An overhead bus charger has a rod that steers its folding arm. The rod's upper end is held in the fixed frame by an M16 bolt between two of these parts, 42 mm apart. All positions are from the bolt's axis.
- Cross members of the frame: faces 480 mm in front and 240 mm behind. They are 40 mm high, with undersides level with the axis. A third, equally high, butts against one of the pair from 55 to 125 mm behind.
- Rod force on the pair: up to 8.4 kN, nearly level and forward, when folded; 3.1 kN, steeply upward, at full reach.
- One of the pair also holds the edge of a 5 mm tray, from 355 to 35 mm in front, its underside 15 mm below the axis.
- An M8 earth lead is screwed on 400 mm in front and 13 mm above.
- Two cables, 11 and 6 mm thick, run along the underside of the one without the tray and need holding at three places.
- Outdoors; 600 a year.

The part is a beam 720 mm long with its load two thirds of the way along, so a plate on edge suits it. I laser-cut it from 8 mm S355 and weld it between the members.

The ends are 40 mm high, like the members. Between them the lower edge drops to 30 mm below the axis, which leaves 22 mm of steel under the 16.5 mm bolt hole and covers the tray's edge. Taking the 3.1 kN as vertical, the pair sees 3,100 × 480 × 240 / 720 = 496 Nm. Each plate is 70 mm deep at the bolt and carries half, about 39 MPa. The corners of the lower edge have 40 mm radii.

Three 6 mm holes, 12 mm above the lower edge, take the cable ties. On the plate with the tray they stay empty, but two of them touch the tray's underside, so any weld under the tray must stop short of them. The earth hole is tapped M8. Both plates are cut alike, so there's one drawing and no left and right.

CAD program (CadQuery, mm):

```python
"""Spine. The part's origin is the bolt's axis; x runs to the rear and y up.

COUPLING_PIVOT (the bolt), MEMBER_Y, RAIL_TOP, SPINE_TIES and SPINE_EARTH are places from the front end of the frame's side rails and from the bus roof.
"""

import cadquery as cq

COUPLING_PIVOT = (550, 2085)
RAIL = 70
RAIL_TOP = 2125
MEMBER_H, MEMBER_Y = 40, (35, 825, 640)  # front, rear and half cross member
PLATE = 8  # thickness
SPINE_DEPTH = 30
SPINE_TIES = (240, 380, 600)
TIE_HOLE = 12
SPINE_EARTH = (150, 2098)

front, rear = MEMBER_Y[0] + RAIL / 2 - COUPLING_PIVOT[0], MEMBER_Y[1] - RAIL / 2 - COUPLING_PIVOT[0]
top = RAIL_TOP - COUPLING_PIVOT[1]
outline = [(front, top), (front, top - MEMBER_H), (front + 130, -SPINE_DEPTH), (100, -SPINE_DEPTH), (rear, top - MEMBER_H), (rear, top)]
earth = (SPINE_EARTH[0] - COUPLING_PIVOT[0], SPINE_EARTH[1] - COUPLING_PIVOT[1])

result = (
    cq.Workplane("XY")
    .polyline(outline)
    .close()
    .extrude(PLATE)
    .edges("|Z")
    .edges("<Y")
    .fillet(40)
    .faces(">Z")
    .workplane(origin=(0, 0, 0))
    .pushPoints([(0, 0)])
    .hole(16.5)
    .pushPoints([earth])
    .hole(8)
    .pushPoints([(y - COUPLING_PIVOT[0], TIE_HOLE - SPINE_DEPTH) for y in SPINE_TIES])
    .hole(6)
)
```
